This part closes the top of a pool robot's dirt basket, carries a fine mesh that water crosses upward, and comes off by hand for emptying. The basket's rim measures 214 × 154 mm outside with 10 mm corners and a 2 mm wall leaning in by 1.5°; a flange reaches 4.5 mm further out. From the basket's centre, the hull's opening runs 105 mm toward the nose and 83 mm toward the tail, 192 mm wide in front and 296 mm behind. The shut lid holds the part down 3.2 mm above the rim, at (±107, ±45), (0, −77) and (0, 75), and leaves 19 mm over the middle. A clogged mesh loads it upward with 2 kPa, about 63 N. Sand of 0.2 mm should stay in. Chlorinated water; 30,000 yearly.

I need an open frame that stays flat under 63 N and seals without a gasket that the owner could lose. ABS, injection moulded with a straight pull, does this cheaply, and the lid above keeps the sun's worst off it.

The frame is 3 mm thick, and its outline follows the hull's opening with 1.5 mm to spare. Bars divide it into windows, and the mesh is bonded underneath.

A lip 6 mm deep plugs the basket at the same 1.5° lean, with 0.18 mm of play on each side. If the cover is pushed over, one side opens to 0.36 mm, so a little fine sand can pass there.

Three ribs from rim to rim stand 5.5 mm above the frame. With a third of the load on the longest, 21 N over 214 mm bends a section of 2.6 × 8.5 mm to 18 MPa. The 3 mm bar alone would see about 140 MPa and break. A taller rib in the middle, 15 mm high, is the finger grip.

Strong enough is not yet flat. In ABS of 2.2 GPa the same 21 N would bow the long rib by 5 × 21 × 214³ / (384 × 2200 × 133) = 9 mm, and the grip's extra height over its middle 70 mm only brings this down to about 4 mm. So the grip is also a stop: its top stands 18 mm above the rim, and the lid, at 19 mm, stops the middle after about 1 mm. A grip 12 mm high would let it rise by about 4 mm. The shorter ribs cross the long one 20 mm beyond the grip's ends, so the lid steadies them as well.

The other two cross bars have ribs too. Between the two shorter ribs the front one takes 2 kPa over 40 × 110 mm, 8.8 N, and at 3 mm thick it would bow by 8.8 × 110³ / (384 × 2200 × 5.85) = 2.4 mm even if its ends were held rigid. A rib 5.5 mm high on each, from one of the shorter ribs to the other, keeps this to about 0.5 mm and stays clear of the points where the lid holds the part.

The model, in FreeCAD:

```python
"""Filter cover. Built with its frame's underside, which lies on the basket's rim, on z = 0. The basket's centre is at x = 0, y = 171, and y runs toward the tail. Its lip plugs the basket, and the shut lid holds both down."""

import math
import FreeCAD as App
import Part
from FreeCAD import Vector

WALL = 3  # thickness of the frame
DRAFT = 1
OPENING = [(96, 66, 10), (130, 114, 20), (148, 200, 60), (148, 254, 12)]
BASKET_Y = 171
BASKET_L = 214
BASKET_W = 154
BASKET_WALL = 2
BASKET_DRAFT = 1.5
BASKET_FLANGE, LIP_H, LIP_T, LIP_PLAY = 4.5, 6, 1.6, 0.18  # the cover's lip fits the basket as closely as the mesh is fine


def both(half):
    """A whole outline from its +x half."""
    return [*half, *((-p[0], *p[1:]) for p in reversed(half))]


def oblong(length, width, r=0.0, x=0.0, y=0.0):
    return [(x + a * length / 2, y + b * width / 2, r) for a, b in ((1, -1), (1, 1), (-1, 1), (-1, -1))]


def shrunk(points, inset, least=0.3):
    """A counter-clockwise outline (x, y, corner radius) with its sides moved in by one size, or by one for each side; no round corner gets tighter than least."""
    out, count = [], len(points)
    inset = inset if isinstance(inset, list) else [inset] * count
    for k, p in enumerate(points):
        here = Vector(p[0], p[1], 0)
        before, after = points[k - 1], points[(k + 1) % count]
        a = (here - Vector(before[0], before[1], 0)).normalize()
        b = (Vector(after[0], after[1], 0) - here).normalize()
        turn = a.cross(b).z
        spot = here + (b * inset[k - 1] - a * inset[k]) * (1 / turn)
        r = p[2] if len(p) > 2 else 0
        out.append((spot.x, spot.y, r and max(r - math.copysign(1, turn) * (inset[k - 1] + inset[k]) / 2, least)))
    return out


def outline(points, z=0.0):
    """A closed wire at height z through corners (x, y, radius)."""
    corners, edges = [], []
    for k, p in enumerate(points):
        here = Vector(p[0], p[1], z)
        a, b = ((Vector(q[0], q[1], z) - here).normalize() for q in (points[k - 1], points[(k + 1) % len(points)]))
        r, half = p[2] if len(p) > 2 else 0, math.acos(a.dot(b)) / 2
        corners.append((here + a * (r / math.tan(half)), here + (a + b).normalize() * (r / math.sin(half) - r), here + b * (r / math.tan(half)), r))
    for (a, mid, b, r), after in zip(corners, corners[1:] + corners[:1]):
        if r:
            edges.append(Part.Arc(a, mid, b).toShape())
        edges.append(Part.LineSegment(b, after[0]).toShape())
    return Part.Wire(edges)


def stack(*rings):
    """A solid with straight sides through outlines, each given as (corners, z)."""
    return Part.makeLoft([outline(*ring) for ring in rings], True, True)


def taper(points, z0, z1, draft=DRAFT, inset=0.0):
    """A prism from the outline at z0 that narrows toward z1."""
    if not draft:
        return Part.Face(outline(shrunk(points, inset), z0)).extrude(Vector(0, 0, z1 - z0))
    return stack((shrunk(points, inset), z0), (shrunk(points, inset + abs(z1 - z0) * math.tan(math.radians(draft))), z1))


def rib(a, b, z0, z1, t, draft=0.5):
    """A rib from a to b in plan, t thick at z0."""
    way = Vector(b[0] - a[0], b[1] - a[1], 0)
    x, y = way.Length / 2, t / 2
    inset = (z1 - z0) * math.tan(math.radians(draft))
    # The wedge narrows along its own y, which is turned up to z
    solid = Part.makeWedge(-x, z0, -y, -y + inset, -x + inset, x, z1, y, y - inset, x - inset)
    turn = App.Rotation(Vector(0, 0, 1), math.degrees(math.atan2(way.y, way.x))) * App.Rotation(Vector(1, 0, 0), 90)
    solid.Placement = App.Placement(Vector((a[0] + b[0]) / 2, (a[1] + b[1]) / 2, 0), turn)
    return solid


def basket_rim():
    return oblong(BASKET_L, BASKET_W, 10, 0, BASKET_Y)


middle, lip = BASKET_Y + 10, BASKET_WALL + LIP_PLAY
cover = taper(both(OPENING), 0, WALL, DRAFT, 1.5)
frame = [(88, 80, 6), (116, 119, 10), (132, 201, 30), (132, 246, 4)]
bars = [*(rib((-150, y), (150, y), 0, WALL, 2.6) for y in (middle - 50, middle, middle + 35)), *(rib((x, 70), (x, 260), 0, WALL, 2.6) for x in (-55, 55))]
over_rim = taper(basket_rim(), 0, WALL, 0, -BASKET_FLANGE).cut(taper(basket_rim(), 0, WALL, 0, lip + LIP_T + 4.5))
cover = cover.cut(taper(both(frame), 0, WALL, 0).cut([*bars, over_rim]))
cover = cover.fuse(taper(basket_rim(), 0, -LIP_H, BASKET_DRAFT, lip).cut(taper(basket_rim(), 0, -LIP_H, -DRAFT, lip + LIP_T))).removeSplitter()
# Ribs from rim to rim and on the cross bars between them, and the finger grip, which meets the lid before the frame bows much
ribs = [((-BASKET_L / 2, middle), (BASKET_L / 2, middle)), *(((x, BASKET_Y - BASKET_W / 2), (x, BASKET_Y + BASKET_W / 2 - 2)) for x in (-55, 55))]
ribs += [((-55, y), (55, y)) for y in (middle - 50, middle + 35)]
cover = cover.fuse([*(rib(a, b, WALL, WALL + 5.5, 2.6) for a, b in ribs), rib((-35, middle), (35, middle), WALL, WALL + 15, 2.6)]).removeSplitter()

result = cover
Part.show(result)
```
